- Job: lead the inward thrust of a stabiliser's upper lug from the chassis sill to the main frame side.
- Datum: the corner where the rear cross tube's front face meets the sill's inner face.
- The frame side's face lies 151 mm inward, parallel to the sill. The cross tube, of S355, 40 mm deep and 80 mm high with 6 mm walls and 8 mm corner radii, runs between them.
- The lug is welded outside the sill, from 0 to 145 mm forward; its pin stands 55 mm forward. Its lower edge bears on the sill 67 mm above the cross tube's underside.
- Thrust: 41 kN in service, 60 kN when the machine is about to tip.
- A strain sensor, 18 mm wide, sits on top with two M6 screws, 12 mm forward and 87 and 127 mm inward. It must see strain that rises with the thrust.
- An upright tank of 100 mm diameter stands 80 mm forward and 77 mm inward.
- Welded chassis, used outdoors; 300 a year.

The thrust arrives ahead of the cross tube and has to reach the frame side past a tank that leaves only 30 mm beside the tube. So the knee is a strip 24 mm wide along the tube, which clears the tank by 6 mm. It lies 59 to 72 mm above the tube's underside, level with the lug's lower edge and still on the tube's flat face. Toward the sill it widens at 45 degrees to 80 mm, to gather the thrust from beyond the pin. A 50 mm radius leads one edge into the other and still keeps 4 mm from the tank.

It is laser-cut from 12.7 mm S355, which welds directly to its three neighbours. If the strip took all 41 kN in plain compression, it would bear 41,000 / (18 x 12.7) = 179 MPa beside a sensor hole, and 262 MPa at tipping. But the pin stands 43 mm ahead of the strip's centre line, so the thrust also makes a moment of 41 x 43 = 1,763 Nm. The strip alone would bear 1,763,000 / (12.7 x 24² / 6) = 1,446 MPa from it, far past yield, so the cross tube has to take this moment. Its section modulus about the upright axis is 14,200 mm³, so it bears 1,763,000 / 14,200 = 124 MPa from it, and 182 MPa at tipping, under the 355 MPa at which it yields. The strip must therefore be welded to the tube along its full length, and from below: a bead on top would lie under the sensor, which stands 3 mm from the tube. The narrow strip also gives the sensor a clear signal. Its two M6 holes are drilled and tapped on the strip's centre line, 40 mm apart.

The model, in FreeCAD:

```python
"""Sill knee. Leads the thrust of a stabiliser's upper lug from the sill along the rear cross tube to the frame side.

x runs to the rear and y outward, both from the machine's origin: the brief's datum is at x = 1050, y = 326.65.
z = 0 is the middle of the plate's thickness.
"""

import FreeCAD as App
import Part
from FreeCAD import Vector

T6 = 6.35
T10 = 9.53
T13 = 12.7
REAR_TUBE_X = 1070
CROSS_W = 40
BAY_REAR = REAR_TUBE_X - CROSS_W / 2
SILL_Y = 333
FRAME_Y = 166
FRAME_OUT = FRAME_Y + T10
SILL_KNEE_W = 24
SILL_KNEE_L = 80
FOOT_SENSOR_Y = 220
FOOT_SENSOR_SCREW = 20
SIDES = (-1, 1)


def outline(points, z):
    """A polygon through (x, y) at height z."""
    corners = [Vector(x, y, z) for x, y in points]
    return Part.Face(Part.makePolygon(corners + corners[:1]))


def drill(shape, d, depth, points, z):
    """Round holes that go down from z at each (x, y)."""
    return shape.cut([Part.makeCylinder(d / 2, depth, Vector(x, y, z - depth)) for x, y in points])


FOOT_SENSOR_X = BAY_REAR - SILL_KNEE_W / 2
FOOT_SENSOR_SCREWS = [(0, e * FOOT_SENSOR_SCREW) for e in SIDES]

sill, edge = SILL_Y - T6, BAY_REAR - SILL_KNEE_W
bend = (edge, sill - SILL_KNEE_L + SILL_KNEE_W)
corner = [(BAY_REAR, sill), (BAY_REAR - SILL_KNEE_L, sill), bend]
part = outline([(edge, FRAME_OUT), (BAY_REAR, FRAME_OUT), *corner], -T13 / 2).extrude(Vector(0, 0, T13))
part = part.makeFillet(50, [e for e in part.Edges if e.CenterOfMass.distanceToPoint(Vector(*bend, 0)) < 0.001])
part = drill(part, 6, T13, [(FOOT_SENSOR_X, FOOT_SENSOR_Y + y) for _, y in FOOT_SENSOR_SCREWS], T13 / 2)

result = part
Part.show(result)
```
